Design the shaft that turns a model speedboat's propeller. All positions run aft from the aft face of the coupling hub.

- Hub: bore 4 mm, reaching from 0 to −13, with an M2.5 set screw at −4.
- Forward bush: bore 4.0 mm, from 1 to 10.5.
- Aft bush: bore 4.0 mm, from 137.5 to 147.
- Behind it come a 0.8 mm thrust washer, a thin M4 nut of 2 mm, and the propeller, whose M4 insert starts at 149.8 and is 8 mm deep.

It runs at 13,000 rpm with 0.06 N·m while starting, and 0.25 N·m if weed stalls the motor. The propeller pushes forward with up to 15 N. The tube round it is packed with grease, but the aft end lives in fresh water. It must come out aft for service. We need 50 a year.

Fresh water at one end and bronze bushes along the way call for stainless steel; 303 turns and threads easily. The bar is turned at its ends, milled for the flat and ground to 3.92 mm, for 0.08 mm of play in the bushes.

It is 170 mm long, from −12.5 to 157.5. The M4 thread starts at 147, level with the bush's face, so no thread runs in the bush. It holds washer and nut and enters the insert by 7.7 mm. Only the aft end is threaded, so the shaft draws out aft.

The thread's core, 3.14 mm, is the weakest section: 16 × 250 / (π × 3.14³) = 41 MPa at stall, which is low.

A flat 1.5 mm from the axis runs 12 mm back from the forward end, under the hub's screw. The screw can't slip round, and its burr stays below the round.

The free span of 127 mm whirls first near 28,000 rpm, well above running speed.

CAD program (CadQuery, mm):

```python
"""Propeller shaft. z runs aft from its forward end, which lies at -12.5 from the hub's aft face."""

import cadquery as cq

SHAFT_D, SHAFT_PLAY, SHAFT_FLAT, SHAFT_FLAT_L, SHAFT_THREAD_L = 4, 0.08, 1.5, 12, 10.5
SHAFT_L = 170


def turned(profile):
    """A round piece along z from its half section, as points (diameter, z)."""
    return (
        cq.Workplane("XZ")
        .polyline([(d / 2, z) for d, z in profile])
        .close()
        .revolve(360, (0, 0, 0), (0, 1, 0))
    )


run, thread_at = SHAFT_D - SHAFT_PLAY, SHAFT_L - SHAFT_THREAD_L
shaft = turned([
    (0, 0),
    (SHAFT_D - 0.8, 0),
    (run, 0.4),
    (run, thread_at),
    (SHAFT_D, thread_at),
    (SHAFT_D, SHAFT_L - 0.5),
    (SHAFT_D - 1, SHAFT_L),
    (0, SHAFT_L),
])  # M4 aft
shaft = shaft.cut(
    cq.Workplane("XY", origin=(0, SHAFT_FLAT, 0))
    .box(SHAFT_D, SHAFT_D, SHAFT_FLAT_L, centered=(True, False, False))
)

result = shaft
```
